A saw circles a plastic pipe inside a housing. This wall runs round the saw and guides its chips down to a tray. Positions are from the pipe's axis, seen from the infeed, and back from the chamber's front.

- Front wall: 1.5 mm sheet, reaching 470 mm from the axis.
- Rear plate: from 340 to 360 mm back. Its top and sides lie 465 mm from the axis; 45° upper corners start 187 mm from the centre lines. M12 threads in its top edge, at ±150 mm.
- A fixed hoop, 905 mm across, surrounds the rotor.
- Left: a door. The saw motor leaves there, up to 280 mm above the axis.
- Below: the tray's opening, ±290 mm wide, 438 mm down.
- Blade plane: 180 mm back. A duct outside the lower right corner leads to a 94 mm extraction bore.
- Chips arrive at up to 28 m/s.
- Number: 60 a year.

The wall must close the top and right of the chamber and leave the door side and the tray open. I make it from one 1.5 mm DC01 sheet, laser-cut and bent four times by 45°.

Of the five flats, all but the lower right one follow the rear plate's outline. The sloping ones lie 461 mm from the axis, 8.5 mm outside the hoop. At the upper left the sheet ends 288 mm above the axis, so the motor passes under it. At the lower right it slopes down to 222 mm from the centre line, well inside the tray's opening.

Seven slots of 120 × 12 mm, centred on the blade's plane, let the extractor draw. Together they open about 9900 mm², against 6900 for the 94 mm bore, so they do not choke it.

The sheet stops 1 mm short of the rear plate. Only a tongue, 340 mm wide, runs on over its top edge to take the two M12 screws.

CAD program (OpenSCAD, mm):

```openscad
// Chamber rim.

$fn = 96;

FRONT_Y = 410;
REAR_Y = 790;
WALL_T = 10;
INSIDE_L = REAR_Y - FRONT_Y - 2 * WALL_T;
CHAMBER_T = 1.5;
CHAMBER_L = 339;
CHAMBER_MOUTH = -364;  // the saw motor passes under the rim's upper end
RIM_FOOT = -430;
SLOT = [120, 12];
SLOT_PITCH = 24;
SLOTS = 7;
MOUNT_T = 20;
MOUNT_U = 465;
MOUNT_SHOULDER = 187;
MOUNT_SLOPE = MOUNT_U + MOUNT_SHOULDER;  // where the sides at 45 degrees would meet the axes
SLING_US = [-150, 150];
CLEAR_12 = 13.5;  // clearance hole for M12

eps = 0.01;
u = MOUNT_U;
shoulder = MOUNT_SHOULDER;
ledge = MOUNT_T / 2 - INSIDE_L;
way = [
    [CHAMBER_MOUTH, MOUNT_SLOPE + CHAMBER_MOUTH],
    [-shoulder, u],
    [shoulder, u],
    [u, shoulder],
    [u, -shoulder],
    [MOUNT_SLOPE + RIM_FOOT, RIM_FOOT]
];

function polar(r, a) = r * [cos(a), sin(a)];

// Centre of the bend at corner k; each bend turns 45 degrees clockwise.
function bend_centre(k, t) = way[k] - polar(t / cos(22.5), 157.5 - 45 * k);

// One face of the sheet, with bends of radius r; the inside radius is t.
function face(r, t, steps = 12) = [
    way[0] + polar(r - t, 135),
    for (k = [1 : len(way) - 2], i = [0 : steps])
        bend_centre(k, t) + polar(r, 180 - 45 * k - 45 * i / steps),
    way[len(way) - 1] + polar(r - t, -45)
];

function reversed(points) = [for (i = [len(points) - 1 : -1 : 0]) points[i]];

// The section of a sheet that lies to the left of the path, bent with an inside radius of t.
module folded(t) {
    polygon(concat(face(t, t), reversed(face(2 * t, t))));
}

module slot(size) {
    hull()
        for (s = [-1, 1])
            translate([0, s * (size[0] - size[1]) / 2])
                circle(d = size[1]);
}

// it is open toward the door, and over the chip tray
difference() {
    union() {
        translate([0, 0, -CHAMBER_L])
            linear_extrude(CHAMBER_L - CHAMBER_T)
                folded(CHAMBER_T);

        // lies on the mounting plate
        translate([SLING_US[0] - 20, u, -CHAMBER_L - MOUNT_T])
            cube([SLING_US[1] - SLING_US[0] + 40, CHAMBER_T, MOUNT_T + eps]);
    }

    for (x = SLING_US)
        translate([x, u + CHAMBER_T + eps, ledge + 0.5])
            rotate([90, 0, 0])
                cylinder(d = CLEAR_12, h = CHAMBER_T + 2 * eps);

    // the extractor draws at the blade's plane
    translate([MOUNT_SLOPE / 2, -MOUNT_SLOPE / 2, -INSIDE_L / 2])
        rotate([90, 0, 45])
            linear_extrude(4 * CHAMBER_T, center = true)
                for (i = [0 : SLOTS - 1])
                    translate([(i - (SLOTS - 1) / 2) * SLOT_PITCH, 0])
                        slot(SLOT);
}
```
